We need the melting conductor for a sand-filled fuse: 22 kV to earth, 20 A continuous, faults to 12 kA, at most 100,000 A²s let through. A smaller fuse in series melts at about 7,600 A²s (estimate) and must go first. Our rule of thumb asks for about 90 breaks in series, at most 350 V each at the peak.

Datum: centre of the upper terminal's end face; x into the case, z up. The lower terminal's 6 mm end faces up at x 62.3, z −80.

Thirteen supports, 2.4 mm high with slots 1.2 mm wide and 3.6 mm deep, stand 40 mm apart in three rows:
- x 4.3, z −24.9 to −104.9
- x 39.8, z −94.9 to 105.2
- x 54.8, z 75.2 to −44.9

Partitions between the rows fill x 19.8 to 22.3 and x 46.3 to 49.3; the first is open below z −107, the second above z 99. The chamber spans z −125 to 118 and x 0 to 71; above z 7 it starts at x 23, below z −107 it ends at x 48. Yearly need: 20,000.

Many short arcs in series must force the current down, so the conductor needs length and many weak points. Fine silver strip, 3.6 × 0.3 mm, is punched with 93 holes and folded. The peak of 22 × 1.414 = 31 kV then leaves 335 V per hole.

Each 2.4 mm hole leaves (3.6 − 2.4) × 0.3 = 0.36 mm². With about 80,000 A²s/mm⁴ for silver, that melts at 80,000 × 0.36² = 10,400 A²s, above the small fuse's 7,600.

The strip is 1.1 m long. Corrugations 11 mm high, with straights of 10 mm between them, lay it in three legs round the partitions. It stands on edge, and its width fills the depth of the slots.

Bends have a 1.2 mm mean radius. Holes sit in the middle of the straights, at least 2.6 mm from a bend, so folding doesn't distort them. The 13 straights held in supports have no hole, because an arc there would burn the resin. Both ends are left flat for soldering.

The part in FreeCAD (millimetres):

```python
"""Ribbon. The brief's datum lies at x -42.655, z -85 here, and x runs the other way, out of the case."""

import FreeCAD as App
import Part
from FreeCAD import Vector

PIVOT_X, PIVOT_Z = 118, -211
STUD_X = 4
STUD_SEAT = 10
STUD_TOP = 31
STUD_COLLAR_T = 5
TUBE_X = 227
CLIP_T = 0.91
CLIP_X = -11.7
CLIP_DIMPLE = (3, 0.5)
BUTTON_Z = -85
BUTTON_X = CLIP_X - CLIP_T / 2 - CLIP_DIMPLE[1]
BUTTON_L = 30
STUD_AT = (PIVOT_X + STUD_X - TUBE_X, PIVOT_Z + STUD_SEAT + STUD_COLLAR_T)
RIBBON_T = 0.3
RIBBON_W = 3.6
RIBBON_R = 1.2
RIBBON_HOLE = 2.4
WAVE_H = 11
WAVE_RUN = 10
RIBBON_X, RIBBON_END = BUTTON_X - BUTTON_L - RIBBON_T / 2, STUD_AT[1] + STUD_TOP + RIBBON_T / 2
RIBBON_LEGS = ((-52.5, 7, -4), (-77, -4, 19), (-103, 19, 0))  # x, and from and to in runs above the stud
RUNS = [(x - (-1) ** k * WAVE_H / 2, *[RIBBON_END + (start + (1 if end > start else -1) * n) * WAVE_RUN for n in (k, k + 1)])
        for x, start, end in RIBBON_LEGS for k in range(abs(end - start))]
RIBBON_PATH = [(RIBBON_X, BUTTON_Z + 3), (RIBBON_X, RUNS[0][1]), *[(x, z) for x, *ends in RUNS for z in ends], (STUD_AT[0] + 2.5, RIBBON_END)]
MIDDLES = [((x0 + x1) / 2, (z0 + z1) / 2) for (x0, z0), (x1, z1) in zip(RIBBON_PATH, RIBBON_PATH[1:])]
SUPPORTS = MIDDLES[4:-1:8]
NECKS = {k: middle for k, middle in enumerate(MIDDLES[1:-1], 1) if middle not in SUPPORTS}  # a hole in each free straight leaves necks where the arcs start


def normal(path, k):
    """The normal of a strap's k-th straight."""
    (x0, z0), (x1, z1) = path[k], path[k + 1]
    return Vector(z0 - z1, 0, x1 - x0).normalize()


def side(points, offset):
    """The edges along the left of a strap's mid-line, with its square corners rounded."""
    ways = [(b - a).normalize() for a, b in zip(points, points[1:])]
    shifts = [way.cross(Vector(0, 1, 0)) * offset for way in ways]
    edges = []
    start = points[0] + shifts[0]
    for k, corner in enumerate(points[1:-1]):
        u, v = ways[k], ways[k + 1]
        centre = corner + (v - u) * RIBBON_R
        a = corner - u * RIBBON_R + shifts[k]
        b = corner + v * RIBBON_R + shifts[k + 1]
        middle = centre + (u - v).normalize() * (a - centre).Length
        edges += [Part.LineSegment(start, a).toShape(), Part.Arc(a, middle, b).toShape()]
        start = b
    edges.append(Part.LineSegment(start, points[-1] + shifts[-1]).toShape())
    return edges


points = [Vector(x, -RIBBON_W / 2, z) for x, z in RIBBON_PATH]
first = normal(RIBBON_PATH, 0) * (RIBBON_T / 2)
last = normal(RIBBON_PATH, len(RIBBON_PATH) - 2) * (RIBBON_T / 2)
outline = Part.Wire(
    side(points, RIBBON_T / 2)
    + [Part.LineSegment(points[-1] + last, points[-1] - last).toShape()]
    + side(points[::-1], RIBBON_T / 2)
    + [Part.LineSegment(points[0] - first, points[0] + first).toShape()]
)
ribbon = Part.Face(outline).extrude(Vector(0, RIBBON_W, 0))

holes = []
for k, (x, z) in NECKS.items():
    axis = normal(RIBBON_PATH, k)
    holes.append(Part.makeCylinder(RIBBON_HOLE / 2, 1, Vector(x, 0, z) - axis * 0.5, axis))

result = ribbon.cut(holes)
Part.show(result)
```
